- Presses 25 wafers down into their seats as a box lid closes, so that none rattles, whichever way up.
- Datum: the wafers' common axis, at mid-row.
- Wafers: radius 62.5 mm, 0.625 thick, pitch 4.76, 0.18 N each. Each has one 42.5 mm flat at any angle. Diameters vary slightly and wafers may lean. Aim for 0.5 to 2 N on each; touch only the outer 4 mm.
- Lid panel: underside 75 above the axis. Two spines hang from it at x ±26, 1.7 thick, 8.4 deep, 115 long, each with a tooth 4 long and 1.6 deeper at mid-length.
- Four lid hooks at x ±26.15, y ±61, 4 wide, 1.4 thick, catch 10 below the panel with 0.3 mm barbs that face outward, away from x = 0, and must bend to pass.
- The lid grows less with heat than most soft plastics. Washing is at 50 °C.
- Pulls off by hand; 30,000 a year.

Each wafer needs its own springs, because diameters vary. I mould the whole piece in HDPE, which is soft against silicon and flexes well: two rails, two end ties 1.6 mm thick and 100 fingers.

Every wafer gets four. The inner fingers are 2 × 1 mm, the outer 3.7 × 1.6 mm, with pads about 8 to 11 and 36 to 39 degrees from the top. The flat spans 40 degrees, so it never covers more than two. The grooves lie 1.0 and 1.6 mm inside the round edge, which sets the bend. They are 70 degree Vs, skewed so that they reach out for a leaning wafer, and at most 2.4 mm deep.

The rails are 10 mm high and grooved for the spines, which stop them twisting. A socket at mid-length takes the tooth, and eyes at the ends leave 0.7 mm for growth and for the hooks to bend.

Gaps of 1.06 mm leave room for steel. HDPE relaxes under load, so the piece is replaceable.

The model, in CadQuery:

```python
"""Cushion. The outer fingers straddle a flat that lies on top; however it is turned, two fingers at least press the round edge.
Heights count from the foot of the box: the wafers' common axis, the brief's datum, lies at z = WAFER_Z."""

from math import radians, sqrt, tan
import cadquery as cq

RIB = 1.4
DRAFT = 0.5
SLOPE = tan(radians(DRAFT))
WAFER_R = 62.5
WAFER_T = 0.625
WAFER_Z = 81
SLOTS = 25
PITCH = 4.76
LEDGE_Z = 120
PANEL_Z = 158.5
PANEL_T = 2.5
RAIL_X, RAIL_W, RAIL_H, RAIL_SPLAY, CUSHION_L, CUSHION_T = 26, 5.6, 10, 4, 131, 1.6
CUSHION_TOP = PANEL_Z - PANEL_T
RAIL_Z = CUSHION_TOP - RAIL_H
RAIL_FOOT = RAIL_W + 2 * RAIL_H * tan(radians(RAIL_SPLAY))
TIE_W, TIE_Z = 38, 141
FINGER_R, INNER_W, INNER_T, OUTER_W, OUTER_T = 5, 2, 1, 3.7, 1.6
INNER = [(RAIL_X - (RAIL_FOOT - INNER_T) / 2, RAIL_Z), (20.5, 142.8), (8.5, 142.5)]  # root, knee and tip
OUTER = [(RAIL_X + (RAIL_FOOT - OUTER_T) / 2, RAIL_Z), (32.5, 135), (39.5, 128.6)]
INNER_PRELOAD, OUTER_PRELOAD = 1, 1.6
PAD_L, PAD_W, PAD_SKEW, PAD_LAND, VEE_ANGLE = 3, 3.7, 0.55, 0.4, 70
SPINE_T = 1.7
SPINE_PLAY = 0.05
SPINE_LEAD = 0.5
TOOTH_L = 4
HOOK_Y = 61
HOOK_W = 4
HOOK_PLAY = 0.7
HOOK_X = RAIL_X + (SPINE_T - RIB) / 2


def block(width, length, radius, z0, z1, taper=DRAFT):
    """A rounded block of these sizes at z0, which narrows by its draft toward z1."""
    plane = cq.Plane(origin=(0, 0, z0), xDir=(1, 0, 0), normal=(0, 0, 1 if z1 > z0 else -1))
    outline = cq.Sketch().rect(width, length).vertices().fillet(radius)
    return cq.Workplane(plane).placeSketch(outline).extrude(abs(z1 - z0), taper=taper)


def slab(y0, y1):
    """A wide slab between y0 and y1 at the tie's foot, which narrows upward by the draft."""
    inset = (PANEL_Z - TIE_Z) * SLOPE
    return (
        cq.Workplane("YZ")
        .polyline([(y0, TIE_Z), (y1, TIE_Z), (y1 - inset, PANEL_Z), (y0 + inset, PANEL_Z)])
        .close()
        .extrude(2 * RAIL_X, both=True)
    )


def facet(points):
    """A flat face with these corners."""
    return cq.Face.makeFromWires(cq.Wire.makePolygon(points, close=True))


def flared(points, z0, z1):
    """An upright prism with these corners, counterclockwise, at z0. Its walls lean outward by the draft toward z1."""
    low = [cq.Vector(x, y, z0) for x, y in points]
    up = cq.Vector(0, 0, 1)
    normals = [(b - a).cross(up).normalized() for a, b in zip(low, low[1:] + low[:1])]
    high = [
        at + (m + n) * ((z1 - z0) * SLOPE / (1 + m.dot(n))) + up * (z1 - z0)
        for at, m, n in zip(low, normals[-1:] + normals[:-1], normals)
    ]
    walls = [facet(corners) for corners in zip(low, low[1:] + low[:1], high[1:] + high[:1], high)]
    shell = cq.Shell.makeShell([facet(low), facet(high)] + walls)
    return cq.Workplane(obj=cq.Solid.makeSolid(shell))


def spine(length, play):
    """A rib that stiffens the panel and keeps a rail from twisting, or with `play` its groove. A tooth locates the rail's middle."""
    floor = RAIL_Z + CUSHION_T - play
    root = (TOOTH_L + play) / 2
    end = root - CUSHION_T * tan(radians(20))
    return (
        cq.Workplane("YZ")
        .polyline([
            (-length / 2, floor), (-root, floor), (-end, floor - CUSHION_T), (end, floor - CUSHION_T),
            (root, floor), (length / 2, floor), (length / 2, floor + RAIL_H), (-length / 2, floor + RAIL_H),
        ])
        .close()
        .extrude(SPINE_T, both=True)
        .intersect(block(SPINE_T + play, length, 0.4, CUSHION_TOP, TIE_Z))
    )


def pad(heel, tip, radius):
    """The V groove under a finger's end, with its floor at `radius` from the wafer's centre.
    It is skewed, so that one flank at its heel and the other at its tip reach out for a leaning wafer."""
    spread, half = tan(radians(VEE_ANGLE / 2)), (PAD_W - WAFER_T) / 2 - PAD_LAND
    start, end = (cq.Vector(at.x, 0, WAFER_Z + sqrt(radius**2 - at.x**2)) for at in (heel, tip))
    flanks = [
        cq.Workplane("XZ")
        .polyline([
            (heel.x, heel.y),
            (heel.x, start.z - (half - way * PAD_SKEW) / spread),
            (tip.x, end.z - (half + way * PAD_SKEW) / spread),
            (tip.x, tip.y),
        ])
        .close()
        .extrude(-way * PITCH)
        for way in (-1, 1)
    ]
    along = (end - start).normalized() * (2 * PAD_L)
    top, bottom = WAFER_T / 2, WAFER_T / 2 + PITCH * spread
    section = [(-bottom, -PITCH), (bottom, -PITCH), (top, 0), (-top, 0)]
    vee = cq.Solid.extrudeLinear(facet([start - along + cq.Vector(0, y, z) for y, z in section]), along * 2)
    return flanks[0].union(flanks[1]).cut(cq.Workplane(obj=vee))


def finger(path, width, thickness, preload):
    """A spring finger, drawn unbent: the V groove of its pad lies `preload` inside the wafer's round edge."""
    root, knee, tip = (cq.Vector(x, z) for x, z in path)
    back = (knee - tip) * (1 / abs(tip.x - knee.x))
    heel = tip + back * PAD_L
    vee = pad(heel, tip, WAFER_R - preload)
    stations = [(root + back * 2, 0, width), (heel + back * 2.5, 0, width)]
    stations += [(tip + back * run, PAD_SKEW * (1 - 2 * run / PAD_L), PAD_W) for run in (PAD_L + 0.3, -1)]
    plan = sorted((at.x, y, w / 2 - (at.y - LEDGE_Z) * SLOPE) for at, y, w in stations)
    strip = flared(
        [(x, y - half) for x, y, half in plan] + [(x, y + half) for x, y, half in reversed(plan)],
        LEDGE_Z,
        CUSHION_TOP,
    )
    rise, run = (root - knee).normalized(), (tip - knee).normalized()
    bend = FINGER_R * tan((knee - root).getAngle(tip - knee) / 2)
    first = root + rise * (thickness / 2)
    bend_start, bend_end = knee + rise * bend, knee + run * bend
    return (
        cq.Workplane("XZ")
        .moveTo(first.x, first.y)
        .lineTo(bend_start.x, bend_start.y)
        .tangentArcPoint((bend_end.x, bend_end.y), relative=False)
        .lineTo(tip.x, tip.y)
        .offset2D(thickness / 2)
        .extrude(PITCH, both=True)
        .union(vee)
        .intersect(strip)
    )


side = [(TIE_W / 2, TIE_Z), (RAIL_X, RAIL_Z), (RAIL_X, CUSHION_TOP - CUSHION_T)]
tie = (
    cq.Workplane("XZ")
    .workplane(offset=CUSHION_L / 2 - CUSHION_T)
    .polyline(side + [(-x, z) for x, z in reversed(side)])
    .close()
    .extrude(CUSHION_T)
    .intersect(slab(-CUSHION_L / 2, -CUSHION_L / 2 + CUSHION_T))
)
lead = (
    cq.Workplane("XZ")
    .polyline([
        (RAIL_X - SPINE_T / 2, CUSHION_TOP - SPINE_LEAD),
        (RAIL_X + SPINE_T / 2, CUSHION_TOP - SPINE_LEAD),
        (RAIL_X + SPINE_T / 2 + 2 * SPINE_LEAD, CUSHION_TOP + SPINE_LEAD),
        (RAIL_X - SPINE_T / 2 - 2 * SPINE_LEAD, CUSHION_TOP + SPINE_LEAD),
    ])
    .close()
    .extrude(CUSHION_L, both=True)
)
rail = (
    cq.Workplane("XZ")
    .polyline([
        (RAIL_X - RAIL_FOOT / 2, RAIL_Z),
        (RAIL_X + RAIL_FOOT / 2, RAIL_Z),
        (RAIL_X + RAIL_W / 2, CUSHION_TOP),
        (RAIL_X - RAIL_W / 2, CUSHION_TOP),
    ])
    .close()
    .extrude(CUSHION_L / 2, both=True)
    .edges("|Y and >Z")
    .fillet(0.8)
    .cut(lead)
    .intersect(slab(-CUSHION_L / 2, CUSHION_L / 2))
)
fingers = [finger(INNER, INNER_W, INNER_T, INNER_PRELOAD), finger(OUTER, OUTER_W, OUTER_T, OUTER_PRELOAD)]
groove = spine(2 * HOOK_Y, SPINE_PLAY)
eye = block(RIB + SPINE_PLAY + HOOK_PLAY, HOOK_W + 2 * HOOK_PLAY, 0.6, CUSHION_TOP, TIE_Z)

half = rail.union(tie)
for spring in fingers:
    row = cq.Workplane("XY").rarray(1, PITCH, 1, SLOTS).eachpoint(lambda loc: spring.val().moved(loc))
    half = half.union(row)
half = half.cut(groove.translate((RAIL_X, 0, 0)))
for y in (-HOOK_Y, HOOK_Y):  # room for the hooks to bend and the rail to grow
    half = half.cut(eye.translate((HOOK_X - HOOK_PLAY / 2, y, 0)))
cushion = half.union(half.rotate((0, 0, 0), (0, 0, 1), 180))

result = cushion
```
